Air at 4 to 7 bar, on either side in turn, must drive a vacuum gate valve's stem through 120 mm with up to 1.37 kN, between flat caps 135.5 mm apart that stop this part. The cylinder's 50 mm bore is full-size from 2.2 mm inside each cap face, and this part carries a 50 × 47 × 4 mm guide ring and a 44.5 × 3 mm O-ring; the stem has a 9.3 mm shoulder, a 6.95 mm seat with its own O-ring, and an M6 end reaching 15 mm past the shoulder, for a lock nut 10 mm across flats and 6 mm high. At each end a finger tip, 20 to 22 mm off the axis and 3.5 mm from the cap, must be pushed 3 mm; the part bears a 200 °C bake and 40,000 cycles, and 1,000 are needed a year.

The caps and the stroke fix the length: 135.5 − 120 = 15.5 mm. I turn it from 6061-T6, since every surface is round about one axis.

- **Ends:** a boss 26 mm across and 0.5 mm high meets each cap. The rim behind it moves the finger 3.5 − 0.5 = 3 mm, and air reaches the rim at once: 1,433 mm² × 0.4 MPa = 573 N at 4 bar.
- **Outside:** 49.6 mm leaves 0.2 mm all round, so the guide ring runs on the bore and the metal does not.
- **Grooves:** the guide ring starts 2.4 mm from the rear end and the seal groove 3 mm from the front, so both stay in the full bore. A 45 mm root squeezes the O-ring by 0.5/3 = 17%.
- **Stem joint:** the 7 mm bore has a lead-in for the stem's O-ring. A recess 17 mm wide and 8.5 mm deep keeps nut and stem end inside the rear face and leaves a 7 mm web.

CAD program (build123d, mm):

```python
"""Piston."""

from build123d import *

BORE = 100
BODY_END = 71
END_T = 11.5
END_X = BODY_END - END_T
PACK_X = -8
LOCK = 10.5
NOSE = END_X
OPEN, SHUT = -BORE / 2 - NOSE - PACK_X, LOCK - PACK_X
BARREL_L = 144.5
CYLINDER_D = 50
OVAL_L = 4.5
PISTON_L, PISTON_BOSS, PISTON_BORE, NUT_RECESS = BARREL_L - 2 * OVAL_L - (SHUT - OPEN), 0.5, 7, 8.5
GUIDE_Z, GUIDE_W, GUIDE_BORE, PISTON_SEAL = 2.4, 4, 47, 10.5
PISTON_R, PISTON_HUB_R, NUT_RECESS_R = CYLINDER_D / 2 - 0.2, 13, 8.5
PISTON_MOUTH = [(PISTON_BORE / 2 + 0.3, PISTON_L), (PISTON_BORE / 2, PISTON_L - 0.8)]  # lead-in for the stem's seal
PISTON_GROOVES = [(GUIDE_Z + GUIDE_W / 2, GUIDE_W + 0.2, GUIDE_BORE), (PISTON_SEAL, 4, 45)]


def turned(*outline, grooves=()):
    """A half section, less its grooves, revolved about z."""
    with BuildPart() as p:
        with BuildSketch(Plane.XZ):
            with BuildLine():
                Polyline(*outline, close=True)
            make_face()
            for z, width, root in grooves:
                with Locations((root / 2, z)):
                    Rectangle(root, width, align=(Align.MIN, Align.CENTER), mode=Mode.SUBTRACT)
        revolve(axis=Axis.Z)
    return p.part


front = PISTON_L - PISTON_BOSS

result = turned((PISTON_BORE / 2, NUT_RECESS), (NUT_RECESS_R, NUT_RECESS), (NUT_RECESS_R, 0), (PISTON_HUB_R, 0),
              (PISTON_HUB_R, PISTON_BOSS), (PISTON_R, PISTON_BOSS), (PISTON_R, front), (PISTON_HUB_R, front),
              (PISTON_HUB_R, PISTON_L), *PISTON_MOUTH, grooves=PISTON_GROOVES)
```
